At the rear of a meter movement, a live brass anchor is clamped on a bearing screw that must stay electrically separate from it. This part goes between anchor and lock nut.

Datum: the rear face of the frame's bar, distances rearward.

- Bar: 3.5 mm wide, 2 thick, with a 4.5 mm hub round the axis.
- A 0.3 mm insulating washer lies on the bar, then the anchor, from 0.3 to 0.7 mm.
- Anchor: ring 5.2 mm outside, 3.2 mm hole. An arm 2 mm wide and, opposite, a tab out to 3.7 mm radius lie square to the bar.
- Screw: 2 mm. Nut: 4 mm across flats.
- The anchor must stay central and must not turn when its soldered lead is tugged.
- Under 1 V; brief soldering heat nearby.
- 50,000 a year.

Three jobs fall to one small piece: insulate, centre and key. Nylon (PA6) insulates, takes the nut's clamping and stands a moment's soldering nearby, and it moulds well at this size.

A flange 7.8 mm across and 0.8 thick separates nut and anchor. Its 2.2 mm hole clears the screw. A spigot, 3.1 mm across, centres the anchor's hole and keeps it off the screw. It is only 0.25 high, less than the anchor's 0.4, so the flange still clamps the anchor.

Four prongs rise 1.7 mm from the rim. They pass the anchor and the washer and overlap the bar by 1 mm. The gaps between them are 3.6 mm one way, for the bar, and 2.1 mm the other, for arm and tab. With about 0.1 mm of play in each, the anchor cannot turn on the frame. The 5.8 mm bore inside the prongs clears the hub and the anchor's ring.

CAD program (OpenSCAD, mm):

```openscad
// Insulating bush. Four prongs straddle the frame's bar and the anchor's arm, so that the live anchor cannot turn.
//
// z = 0 is the face that the lock nut bears on, and z runs forward: the rear face of the bar lies at z = 1.5.
// Only BAR_Z is counted from the face of the meter's base, where the bar's drafted sides start BAR_W apart; at the bar they are 3.5 mm apart.

$fn = 96;

DRAFT = 1;
BAR_Z = -13.5;
BAR_W = 4;
BAR_T = 2;
SPIGOT_D = 3.1;
LEVER_W = 2;
BUSH_D = 7.8;
BUSH_T = 0.8;
BUSH_HOLE = 2.2;
BUSH_SPIGOT = 0.25;
PRONG_BORE = 5.8;
PRONG_L = 1.7;
PRONG_PLAY = 0.1;
eps = 0.01;

function lean(depth, draft = DRAFT) = depth * tan(draft);

bar_slot = BAR_W - 2 * lean(-BAR_Z + BAR_T / 2) + PRONG_PLAY;

module gaps() {
    translate([0, 0, BUSH_T])
        linear_extrude(PRONG_L + eps) {
            circle(d = PRONG_BORE);
            square([2 * BUSH_D, bar_slot], center = true);
            square([LEVER_W + PRONG_PLAY, 2 * BUSH_D], center = true);
        }
}

module bush() {
    difference() {
        union() {
            difference() {
                cylinder(h = BUSH_T + PRONG_L, r1 = BUSH_D / 2, r2 = BUSH_D / 2 - lean(BUSH_T + PRONG_L));
                gaps();
            }
            translate([0, 0, BUSH_T - eps])
                cylinder(h = BUSH_SPIGOT + eps, d = SPIGOT_D);
        }
        translate([0, 0, -eps])
            cylinder(h = BUSH_T + BUSH_SPIGOT + 2 * eps, d = BUSH_HOLE);
    }
}

bush();
```
